- Purpose: one of four legs of a cargo drone, leaning 25° from upright. The operator must be able to change it with hand tools.
- Datum: the skid's axis, measured up along the leg.
- Lower socket: 16.1 mm bore, floor at 14 mm, mouth at 46 mm, with a 3.4 mm cross hole at 32 mm. It is bonded to the skid, which also carries the lower socket of the next leg on that side.
- Upper socket: same bore, mouth at 484.4 mm, floor at 518.4 mm, cross hole at 499.4 mm, parallel to the lower one.
- Two fittings with 16.1 mm bores grip the leg at 251.6 and 350.9 mm. The upper one is tied to the opposite leg.
- Load: 108 N upward at the skid when standing loaded; touchdowns at 1 m/s.
- Wet grass, grit, -10 to 40 °C.
- 800 a year.

The sockets and grips call for a straight 16 mm round. I take phenolic laminate tube with a 2 mm wall: it is light, doesn't rust and only needs sawing to 504.4 mm, which fills the space between the socket floors.

On ground that grips, the load runs nearly along the leg. On slippery ground it bends the leg most at the upper grip: 108 N x 351 mm x sin 25° = 16 N m. The section modulus is 275 mm³, so that makes 58 MPa at rest. A hard landing on ice or wet metal can break it; touchdown at 1 m/s has to be tested.

For that reason the tube has no hole at either grip. Its only holes are 3.4 mm, for M3 bolts, 18 mm from the lower end and 19 mm from the upper, inside the sockets. They are drilled in one jig, so they stay parallel. The strut is bonded to nothing, so a broken one slides out downward once its two bolts and the next leg's lower bolt are out, its grips are loosened and the skid is pulled off both legs with its sockets.

The model, in CadQuery:

```python
"""Strut. Along Z from its lower end, which lies 14 mm up the leg from the skid's axis. It is bolted at its ends and nowhere bonded, so that it can be changed from below."""

import math
import cadquery as cq

ARM_Z = 520                 # the plane of the arm tubes above the floor
PLATE_T = 3
HUB_GAP = 35
FLOOR_Z = ARM_Z - HUB_GAP / 2           # top of the bottom plate
BELLY_Z = FLOOR_Z - PLATE_T
M3_CLEAR = 3.4
SLEEVE_D = 34
SKID_Z = SLEEVE_D / 2
SPLAY = 25
STRUT_D = 16
GEAR_WALL = 2
TEE_STOP = 14
FOOT_STOP = 14
FOOT_BOLT = 33


def cos(degrees):
    return math.cos(math.radians(degrees))


def along_leg(z):
    """From the skid's axis up a strut to that height."""
    return (z - SKID_Z) / cos(SPLAY)


STRUT_L = along_leg(BELLY_Z) - TEE_STOP - FOOT_STOP
TEE_BOLT = 32
STRUT_HOLES = [TEE_BOLT - TEE_STOP, along_leg(BELLY_Z) - FOOT_BOLT - TEE_STOP]


def gear_tube(d, length):
    return cq.Workplane("XY").circle(d / 2).circle(d / 2 - GEAR_WALL).extrude(length)


bolt_holes = (
    cq.Workplane("XZ")
    .pushPoints([(0, z) for z in STRUT_HOLES])
    .circle(M3_CLEAR / 2)
    .extrude(STRUT_D, both=True)
)

result = gear_tube(STRUT_D, STRUT_L).cut(bolt_holes)
```
